The counter of a gas grill is 1 mm stainless sheet with a large opening for the firebox. A bright frame borders the opening; this part is its front side, and again its rear side.

- Datum: the middle of the opening's front edge, on the counter's top face. The opening is 719 mm wide.
- The shut hood rests on the front side through two rubber bumpers, 320 mm left and right of the middle, whose undersides are 12 mm above the counter. They bear on the 5 mm nearest the opening.
- Two shorter sides of the same section join it at right angles to close the frame.
- Rain must not collect inside, and no raw end may show.
- It is joined to the counter, not to the hot firebox.
- Yearly need: 4,000.

The bumpers fix the height at 12 mm, so I take 12 x 12 mm square tube, a stock section. It gives them a flat landing and stiffens the cut edge of the thin counter, which a flat strip would hardly do. The 1 mm wall matches the sheet it is welded to, and its corners are rounded to 1.5 mm.

The ends are sawn at 45°. Mitred against the shorter sides and welded all round each joint, the tubes close each other, so no open end shows or lets in rain. The inner edge is 719 mm, as long as the opening; two widths of 12 mm make the outer edge 743 mm.

The material is 304, like the counter, polished bright after the frame has been welded. Front and rear are the same piece turned round, and sawing is the only operation before welding.

CAD program (CadQuery, mm):

```python
"""Long rim, drawn as the front side.

Origin: middle of the outer face, on the counter's top; the opening's front edge lies at y = 12.
"""

import cadquery as cq

FIRE_HALF = 357.5
RIM = 12
FIRE_GAP = 2

LONG_RIM = 2 * (FIRE_HALF + FIRE_GAP + RIM)
length = LONG_RIM

bore = cq.Workplane("XY").box(length, RIM - 2, RIM - 2).edges("|X").fillet(0.5)
tube = (
    cq.Workplane("XY")
    .box(length, RIM, RIM)
    .edges("|X")
    .fillet(1.5)
    .cut(bore)
    .translate((0, RIM / 2, RIM / 2))
)
mitre = (
    cq.Workplane("XY")
    .polyline([(-length / 2, 0), (length / 2, 0), (length / 2 - RIM, RIM), (RIM - length / 2, RIM)])
    .close()
    .extrude(RIM)
)

result = tube.intersect(mitre)
```
